Dirty water and air shoot into a robot's recovery tank through a level pipe. We need a basket there that catches litter, and that a cleaner pulls off, lifts out and rinses without tools.

Datum: the pipe's axis, at its open end. The pipe is 40 mm outside and 35 mm inside, with a 15° lead-in 4 mm long; 52 mm of it stand free inside the tank. Water rises to 35 mm below the axis at most. On the left a baffle hangs 44 mm from the axis, and behind it is the air outlet, which must not be splashed.

The tank's mouth above is a slot with round ends, 232 × 100 mm. Its centre lies 52 mm to the left of the axis and 55 mm beyond the pipe's end.

The openings should add up to at least twice the pipe's bore. 200 a year.

The mouth sets the size. A box 76 mm wide and 84 mm long, drawn 32 mm off the pipe, rises through the slot. It is 32 mm deep below the axis, so its floor stays 3 mm above the highest water and the catch can drain.

The jet strikes the far end. A hood covers that half and turns the water down; the half above the pipe is open for the air. The left wall is blind, so nothing sprays toward the air outlet. The right wall and the floor have eleven slots each, 3 mm wide. Together they open about 3,200 mm², over three times the bore.

A socket, 18 mm long with a 40.4 mm bore, slides over the pipe. An O-ring in its groove grips by friction, so a pull frees it.

Hood, inner groove and 1.5 mm slotted walls would need a tool with several slides. Printed in PA12 powder they need none, and nylon stands the rinsing.

CAD program (CadQuery, mm):

```python
"""Debris basket. Pushed onto the inlet pipe, whose axis is its y axis. The origin is the middle of the socket's mouth, so the pipe's open end lies at y = -18; x points right and z up. The hood turns the jet down; the left wall, toward the air outlet, is blind, and the floor stays above the water."""

import cadquery as cq

BASKET = (76, 84, 32)
PIPE_SOCKET = (40.4, 49, 18)
RING_GROOVE = (44.8, 4, 6)


def slab(x0, x1, y0, y1, z0, z1, r):
    """A block between these limits, with upright edges of radius r."""
    return (
        cq.Workplane("XY", origin=(x0, y0, z0))
        .box(x1 - x0, y1 - y0, z1 - z0, centered=False)
        .edges("|Z")
        .fillet(r)
    )


(width, length, deep), t, high = BASKET, 1.5, 28
basket = (
    slab(-width / 2, width / 2, -length, 0, -deep, high, r=6)
    .cut(slab(t - width / 2, width / 2 - t, t - length, -t, t - deep, high - t, r=6 - t))
    .cut(slab(t - width / 2, width / 2 - t, -length / 2, -t, 0, high, r=6 - t))
)

side_slots = (
    cq.Workplane("YZ", origin=(0, -length / 2, -6))
    .rarray(6, 1, 11, 1)
    .rect(3, deep + 8)
    .extrude(width)
)
floor_slots = (
    cq.Workplane("XY", origin=(0, -length / 2, -deep))
    .rarray(1, 6, 1, 11)
    .rect(width - 18, 3)
    .extrude(t)
)
basket = basket.cut(side_slots).cut(floor_slots)

# a socket that grips a pipe by an O-ring
(bore, outside, socket_length), (groove, groove_width, start) = PIPE_SOCKET, RING_GROOVE
mouth = cq.Workplane("XZ")
basket = (
    basket.union(mouth.circle(outside / 2).extrude(socket_length))
    .cut(mouth.circle(bore / 2).extrude(socket_length))
    .cut(
        mouth.workplane(offset=start - groove_width / 2)
        .circle(groove / 2)
        .extrude(groove_width)
    )
)

result = basket
```
